We need the wheel body for a teaching robot that should look like a small touring car; 8,000 a year. Measure from the wheel's inner side face, in mm.

- Drive: a 12 mm hexagon on the axle, whose end face is at 17, and which fills at least 5 of depth. An M4 screw from outside, with a 9 washer and an 8 head, clamps the wheel. Screw and washers stack 4.4 high and must not stand out of the wheel.
- Tyre: 26 wide, with two beads of 48 bore and 2.6 width, each 1.4 in from its side. It is pulled on by hand, must not creep, and comes off for replacement.
- A soft ring of 52 bore and 18 width lies between the beads and needs support.
- Load: 5.2 N of weight, 3.2 N sideways at 32.5 radius, 0.138 N m.
- Dry rooms, frequent knocks.

Spokes, bead seats and a hexagon socket in one piece, 8,000 times a year, justify a mould. ABS can be chrome plated, which gives the look of a car's wheel.

Each bead sits on a 49.6 mm seat, which stretches it by 3% and makes it grip. A 53 mm lip outside and a 52 mm rib inside keep it in place, and the two ribs carry the soft ring. These seats are undercut, so two slides form them.

The hexagon socket is 12.2 mm across flats and 5 mm deep with a lead-in. A 3 mm web behind it takes the clamping screw. The recess in front is 11.5 mm wide, and the 4.4 mm stack on the web ends 1.6 mm inside the wheel's outer face.

Ten spokes narrow from 3.8 mm at the 17 mm hub to 1.6 mm at the barrel. Their flanks have 0.9 degrees of draft, the bore 1 and the short socket 0.5, so that the part leaves cavity and core.

The part in build123d (millimetres):

```python
"""Rim."""

from math import atan2, cos, radians, sin, tan
from build123d import *

TYRE_W = 26
M4 = 4
RIM_D, RIM_EDGE, LIP_T, SEAT_D, SEAT_W = 53, 0.3, 1.4, 49.6, 2.6
RIB_D, RIB_T, WELL_D = 52, 1.2, 46.4
MOUTH_D, MOUTH_DEPTH, BARREL_D = 46.8, 3, 43
SPOKES, SPOKE_ROOT_W, SPOKE_TIP_W, SPOKE_BEVEL, SPOKE_BACK = 10, 3.8, 1.6, 0.4, 20
HUB_D, HUB_SINK, CROTCH_R = 17, 1.3, 0.9
RECESS_D, HUB_WEB = 11.5, 3
HEX_AF, HEX_DEPTH, HEX_PLAY = 12, 5, 0.2  # the 12 mm hexagon of model car wheels
HEX_SEAT = SPOKE_BACK - HUB_WEB
DRAFT, ROOT_R = 1, 0.6
EDGE_BREAK = 0.4
UP = (Align.CENTER, Align.CENTER, Align.MIN)


def lean(depth):
    """How far a drafted wall moves over that depth."""
    return depth * tan(radians(DRAFT))


def outboard(points):
    """Points (r, z) of the rim's inboard side, as they lie on its other side."""
    return [(r, TYRE_W - z) for r, z in reversed(points)]


def rim_tyre_side():
    """The barrel's outside as (r, z): a lip, a bead seat and a rib at each side, and the well between them."""
    seat_end, taper = LIP_T + SEAT_W, 0.1
    inboard = [(RIM_D / 2 - RIM_EDGE, 0), (RIM_D / 2, RIM_EDGE), (RIM_D / 2, LIP_T - taper), (SEAT_D / 2, LIP_T), (SEAT_D / 2, seat_end),
               (RIB_D / 2, seat_end + taper), (RIB_D / 2, seat_end + RIB_T - taper), (WELL_D / 2, seat_end + RIB_T + taper)]
    return inboard + outboard(inboard)


def rim_bore():
    """The barrel's inside as (r, z): a wide mouth at each side, and narrowest behind the spokes."""
    mouth = [(MOUTH_D / 2 + 2 * RIM_EDGE, 0), (MOUTH_D / 2, 2 * RIM_EDGE), (MOUTH_D / 2 - lean(MOUTH_DEPTH), MOUTH_DEPTH)]
    step = MOUTH_DEPTH + RIM_EDGE
    return [*mouth, (BARREL_D / 2 + lean(SPOKE_BACK - step), step), (BARREL_D / 2, SPOKE_BACK), (BARREL_D / 2 + lean(MOUTH_DEPTH), TYRE_W - step), *outboard(mouth)]


def spoke_gap(z, wider=0.0):
    """The opening between two spokes at height z, about +x, with a round crotch at the hub; it runs out into the barrel."""
    flank = [Vector(r, -w / 2).rotate(Axis.Z, 180 / SPOKES) for r, w in ((HUB_D / 2, SPOKE_ROOT_W), (MOUTH_D / 2, SPOKE_TIP_W))]
    way = (flank[1] - flank[0]).normalized()
    spread = atan2(way.Y, way.X)
    centre = flank[0].X + (CROTCH_R / cos(spread) - flank[0].Y) / tan(spread)
    r = CROTCH_R + wider
    near = Vector(centre - r * sin(spread), r * cos(spread))
    far = near + way * (RIM_D / 2 - centre)
    with BuildSketch(Plane.XY.offset(z)) as gap:
        with BuildLine():
            Polyline(near, far, (far.X, -far.Y), (near.X, -near.Y))
            ThreePointArc((near.X, -near.Y), (centre - r, 0), near)
        make_face()
    return gap.sketch.face()


hub_face, hub_end, tip_r = TYRE_W - HUB_SINK, HEX_SEAT - HEX_DEPTH, MOUTH_D / 2 + 0.6
bevel_z = hub_face - 1
with BuildPart() as rim:
    # Spokes: a crowned disc, opened by ten drafted gaps with bevelled edges
    with BuildSketch(Plane.XZ):
        with BuildLine():
            Polyline((tip_r, TYRE_W - 0.9), (tip_r, TYRE_W - MOUTH_DEPTH - 1), (WELL_D / 2 - 0.6, TYRE_W - MOUTH_DEPTH - 1), (WELL_D / 2 - 0.6, SPOKE_BACK),
                     (0, SPOKE_BACK), (0, hub_face), (RECESS_D / 2 + 1.5, hub_face))
            ThreePointArc((RECESS_D / 2 + 1.5, hub_face), (0.7 * tip_r, TYRE_W - 0.4), (tip_r, TYRE_W - 0.9))
        make_face()
    revolve(axis=Axis.Z)
    gap = loft([spoke_gap(SPOKE_BACK - 0.5, -lean(bevel_z - SPOKE_BACK)), spoke_gap(bevel_z), spoke_gap(TYRE_W, SPOKE_BEVEL)], ruled=True, mode=Mode.PRIVATE)
    with PolarLocations(0, SPOKES):
        add(gap, mode=Mode.SUBTRACT)
    with BuildSketch(Plane.XZ) as barrel:
        Polygon(*rim_tyre_side(), *reversed(rim_bore()), align=None)
        fillet([v for v in barrel.vertices() if v.X < MOUTH_D / 2 - 0.01 and abs(v.Y - SPOKE_BACK) > 0.01], ROOT_R)
    revolve(axis=Axis.Z)
    # Hub, with the screw's recess outside and the hexagon socket inside
    with Locations((0, 0, hub_end)):
        Cone(HUB_D / 2 - lean(SPOKE_BACK - hub_end), HUB_D / 2, SPOKE_BACK - hub_end, align=UP)
    with Locations((0, 0, SPOKE_BACK)):
        Cone(RECESS_D / 2 - lean(hub_face - SPOKE_BACK), RECESS_D / 2, hub_face - SPOKE_BACK, align=UP, mode=Mode.SUBTRACT)
    chamfer([e for e in rim.edges().filter_by(GeomType.CIRCLE) if abs(e.radius - RECESS_D / 2) < 0.01], EDGE_BREAK)
    fillet([e for e in rim.edges().filter_by(GeomType.CIRCLE) if e.radius < RECESS_D / 2 and abs(e.arc_center.Z - SPOKE_BACK) < 0.01 and e.is_closed], ROOT_R)
    for z, play in ((HEX_SEAT, HEX_PLAY), (hub_end + EDGE_BREAK, HEX_PLAY + lean(HEX_DEPTH)), (hub_end, HEX_PLAY + lean(HEX_DEPTH) + EDGE_BREAK)):
        with BuildSketch(Plane.XY.offset(z)):
            RegularPolygon((HEX_AF + play) / 2, 6, major_radius=False)
    loft(ruled=True, mode=Mode.SUBTRACT)
    Hole((M4 + 0.3) / 2)

result = rim.part
```
